A label must finish the panel of an integrated motor, hide four 5.6 mm screw wells and bridge the seam between two housings, and it is peeled off and replaced whenever the drive is opened. Measured back from the mounting face and sideways from the shaft, its recess is 44.4 mm wide, has slanted front corners and runs from 27.8 mm out through the rear edge, which lies at 95 mm over the middle 26 mm and at about 96 mm beside that. Its floor is level; it is 0.5 mm deep as far as the seam, behind which the housing's top slopes down and leaves 0.2 mm at the rear. The seam is at 81 mm and the wells at 33.5 mm (±15.5) and 72.5 mm (±17.5). It leaves free an address switch window of 9.8 x 23.8 mm at 86.8 mm, three headers of up to 9.9 x 5.9 mm at 62.6 mm (13.4 apart), one of 5.6 x 18 mm at 49.6 mm with a nose 8.6 mm wide that stands 1.6 mm forward, one of 8.4 x 13.8 mm at 36.4 mm, and lamp lenses of 4.8 x 2.7 mm at 49.8 and 41.5 mm (−15.6).

Self-adhesive PET film, cut on a steel-rule die, is cheap enough to throw away at each repair. At 0.5 mm it lies flush as far as the seam and is stiff enough to span the screw wells without showing them. Behind the seam the recess grows shallower, and the film's rear edge stands 0.3 mm proud; the floor is level, so it still sticks down flat there.

The outline is 66.8 x 44 mm and follows the recess with 0.2 mm to spare at the front and sides, so it can be laid by hand. At the rear it stops 0.2 mm short of the edge in the middle, and 1 to 1.3 mm short beside that. Its front corners are slanted to match. At least 1.5 mm of film sticks down between each well and the nearest edge or window.

All windows are cut in the same stroke. The supply header's window is stepped to follow its nose, and those for the supply and I/O leave 0.5 mm around the headers. The two lamps share one window, 14.5 x 4.1 mm, because a strip of film between the lenses would be narrow and easily lifted. The thinnest strip left is 3.1 mm, behind the address switch. Window corners are rounded so that tears do not start there.

CAD program (build123d, mm):

```python
"""Overlay."""

from math import atan2, pi, tan
from build123d import *

HALF_W, NOSE_X, NOSE_CUT = 28, -22, (12.6, 7.2)
OVERLAY_T, OVERLAY_INSET = 0.5, 6
CHANNEL_X = -95
DIP_WINDOW_X = -86.8
DIP_WINDOW = (9.8, 23.8)
PORT_X, PORT_PITCH, PORT_WINDOW = -62.6, 13.4, (11.2, 6.8)
POWER_X = -49.6
POWER_SIZE = (5.6, 18, 9.2)
POWER_NOSE = (1.6, 8.6)
IO_X, IO_SIZE = -36.4, (8.4, 13.8, 9.3)
WINDOW_PLAY = 0.5
LAMP_X = (-49.8, -41.5)
LAMP_Y = -15.6
LENS = (4.8, 2.7)


def row(count, pitch):
    return [(k - (count - 1) / 2) * pitch for k in range(count)]


def outline(corners):
    """A face through corners (x, y), or (x, y, radius) where they are rounded."""
    with BuildSketch() as sketch:
        Polygon(*[c[:2] for c in corners], align=None)
        for radius in sorted({c[2] for c in corners if len(c) > 2}):
            spots = [Vector(c[:2]) for c in corners if c[2:] == (radius,)]
            fillet([v for v in sketch.vertices() if any((Vector(v) - s).length < 1e-4 for s in spots)], radius)
    face = sketch.face()
    return face if face.normal_at().Z > 0 else -face


def box_corners(size, at=(0, 0), radius=None):
    rounding = (radius,) if radius else ()
    return [(at[0] + a * size[0] / 2, at[1] + b * size[1] / 2, *rounding) for a, b in ((1, -1), (1, 1), (-1, 1), (-1, -1))]


def nose_corners(inset, rear, radius=None):
    """The drive's plan, with its cut front corners."""
    slant = atan2(NOSE_CUT[1], NOSE_CUT[0])
    rounding = (radius,) if radius else ()
    half = [(NOSE_X - inset, HALF_W - NOSE_CUT[1] - inset * tan(pi / 4 - slant / 2), *rounding),
            (NOSE_X - NOSE_CUT[0] - inset * tan(slant / 2), HALF_W - inset, *rounding), (rear, HALF_W - inset, *rounding)]
    return half + [(x, -y, *rest) for x, y, *rest in reversed(half)]


OVERLAY_REAR = CHANNEL_X + 0.2


def header_windows():
    """Openings for the five headers."""
    back, flange, nose = (POWER_X + x for x in (-POWER_SIZE[0] / 2 - WINDOW_PLAY, POWER_SIZE[0] / 2 + WINDOW_PLAY, POWER_SIZE[0] / 2 + POWER_NOSE[0] + WINDOW_PLAY))
    long, short = POWER_SIZE[1] / 2 + WINDOW_PLAY, POWER_NOSE[1] / 2 + WINDOW_PLAY
    power = [(back, -long), (flange, -long), (flange, -short), (nose, -short), (nose, short), (flange, short), (flange, long), (back, long)]
    return [*[box_corners(PORT_WINDOW, (PORT_X, y), 0.5) for y in row(3, PORT_PITCH)], [(*c, 0.5) for c in power],
            box_corners((IO_SIZE[0] + 2 * WINDOW_PLAY, IO_SIZE[1] + 2 * WINDOW_PLAY), (IO_X, 0), 0.5)]


def overlay_windows():
    lamps = box_corners((LAMP_X[1] - LAMP_X[0] + LENS[0] + 1.4, LENS[1] + 1.4), (sum(LAMP_X) / 2, LAMP_Y), 0.8)
    return [*header_windows(), box_corners(DIP_WINDOW, (DIP_WINDOW_X, 0), 0.8), lamps]


OVERLAY_CORNERS = nose_corners(OVERLAY_INSET, OVERLAY_REAR, 0.6)
corners = OVERLAY_CORNERS
thickness = OVERLAY_T
windows = overlay_windows()

with BuildPart() as part:
    with BuildSketch():
        add(outline(corners))
        for window in windows:
            add(outline(window), mode=Mode.SUBTRACT)
    extrude(amount=thickness)

result = part.part
```
